Sensor leads enter a hollow aluminium beam through a round 26 mm window, which is that large so their plugs can pass. Design the cover that closes the window and holds the panel socket, so that socket and leads can be made up on the bench. The socket's neck is 12 mm in diameter with a flat 1 mm deep, its sealing shoulder is 18 mm across, and its nut is 15 mm across flats. The cover sits on a rubber gasket, and the beam's wall is only about 1.5 mm thick. Around the window the beam is flat for 40 mm across its length, and the window's centre is 18.3 mm from the nearer edge of that flat. People will tug at the plug, in rain and spray. 400 a year.

The flat on the beam sets the width. At 36 mm the plate reaches 18 mm from the centre, just inside the nearer edge, and leaves a 5 mm sealing land beside the window.

A wall this thin holds no thread, so two M4 screws go into rivet nuts. They sit 21 mm either side of the centre, along the beam, which leaves sound metal between the window and the nuts' holes. That makes the plate 58 mm long, with 8 mm corner radii.

The socket's hole is 12.3 mm with a flat, so the socket can't turn when its nut or the plug's ring is tightened. At 2 mm thick the plate stays stiff between the screws. It is plain laser-cut 5052 with no bends; the laser cuts the keyed hole in the same pass. Black anodising protects it outdoors.

CAD program (FreeCAD, mm):

```python
"""Signal plate."""

import FreeCAD as App
import Part
from FreeCAD import Vector

SIDES = (-1, 1)  # the plate's two ends, along the beam (y)
SENSOR_D = 18
CLEAR = {3: 3.4, 4: 4.5, 5: 5.5, 6: 6.6, 8: 8.2, 10: 10.5, 12: 12.5, SENSOR_D: 18.5}
NECK_FLAT = 1
PANEL_PLAY = 0.3
SOCKET_PLATE = (36, 58, 2)
SOCKET_SCREW_Y = 21


def keyed_hole(place, d, t):
    """For a socket's neck and its flat, through a wall that lies on that place."""
    r = (d + PANEL_PLAY) / 2
    hole = Part.makeCylinder(r, t)
    flat = Part.makeBox(2 * NECK_FLAT, d, t, Vector(r - NECK_FLAT, -d / 2, 0))
    return hole.cut(flat).transformed(place.toMatrix())


SOCKET_SCREWS = [(0, end * SOCKET_SCREW_Y) for end in SIDES]


def window_cover():
    width, length, t = SOCKET_PLATE
    cover = Part.makeBox(width, length, t, Vector(-width / 2, -length / 2, 0))
    corners = [e for e in cover.Edges if e.BoundBox.ZLength > t / 2]
    cover = cover.makeFillet(8, corners)
    screws = [Part.makeCylinder(CLEAR[4] / 2, t, Vector(x, y, 0)) for x, y in SOCKET_SCREWS]
    return cover.cut(screws)


d = 12

plate = window_cover()
plate = plate.cut(keyed_hole(App.Placement(), d, SOCKET_PLATE[2]))

result = plate
Part.show(result)
```
